The discharge pipe of a small water pump rises from the side of a thin cylindrical casing. This part connects the two.

- Casing: deep-drawn 316, 133 mm outside, 2 mm wall, shaft axis horizontal. A hole of 30.3 mm is pierced in its crown.
- Pipe end: Rp 1 (ISO 7/1), facing straight up over that hole, with its face 90 mm above the shaft axis and at least 18.5 mm of thread.
- Neighbours: flanges stand 32 mm behind and 36 mm ahead of the outlet axis, about as high as the casing.
- Pressure: 16 bar. The plain casing wall then carries 52 MPa, and the hole weakens it; the part has to make up for that. A closed pipe is pushed upward with 1.4 kN.
- The part also takes the pipe's weight and the torque of screwing it in.
- Clean water up to 80 °C, in rooms up to 40 °C.
- 20,000 needed each year.

A thin wall with a large hole in it is the weak spot here, so the socket has to reinforce the casing as well as hold the pipe. I turn it from 316 tube, which can be welded to the casing. Outside, bore and thread are cut in one chucking; a ball mill then cuts the saddle to the casing's radius of 66.5 mm.

The body is 41 mm across, which leaves 3.9 mm of wall outside the thread. Toward the casing it widens at 45° to a foot of 47 mm. The hole takes 30.3 x 2 = 61 mm² out of the wall's lengthwise section. The foot and lower body put back about 60 mm² within 4.5 mm of the casing. The foot also spreads the pipe's load over a longer weld, π x 47 = 148 mm against 129 mm for a plain body.

The thread is 21 mm deep and stops 2.5 mm above the crown. Below it the bore stays at 30.3 mm, in line with the casing hole, which keeps the foot thick.

CAD program (build123d, mm):

```python
"""Outlet socket."""

from build123d import *

SLEEVE_D = 133
SLEEVE_T = 2
PORT = dict(outside=41, thread=33.25, pitch=2.309, depth=19, core=30.3, relief=34, spigot=37, reach=SLEEVE_T + 3)  # Rp 1, ISO 7/1
OUTLET_H = 90
OUTLET_LEN = 28
OUTLET_THREAD, OUTLET_FOOT_D = 21, 47
CUT = Mode.SUBTRACT


def turned(*points, mode=Mode.ADD):
    """Revolves an outline of (radius, z) about z."""
    with BuildSketch(Plane.XZ) as section:
        Polygon(*points, align=None)
    revolve(section.sketch, Axis.Z, mode=mode)


def socket_bore(port, length):
    """(radius, z) from the mouth at z = 0: lead-in, thread, relief."""
    r, relief = port["thread"] / 2, port["relief"] / 2
    return [(r + 0.3, 0), (r, -0.3), (r, -port["depth"]), (relief, -port["depth"]), (relief, -length)]


def outlet_outline():
    """(radius, z) from the mouth; the heavy foot spreads the load of the pipe over the sleeve."""
    r, foot = PORT["outside"] / 2, OUTLET_FOOT_D / 2
    return [(r - 0.3, 0), (r, -0.3), (r, -PORT["depth"]), (foot, r - foot - PORT["depth"]), (foot, -OUTLET_LEN)]


with BuildPart() as socket:
    turned(*socket_bore({**PORT, "depth": OUTLET_THREAD, "relief": PORT["core"]}, OUTLET_LEN), *outlet_outline()[::-1])
    with Locations((0, 0, -OUTLET_H)):
        Cylinder(SLEEVE_D / 2, 2 * SLEEVE_D, rotation=(90, 0, 0), mode=CUT)

result = socket.part
```
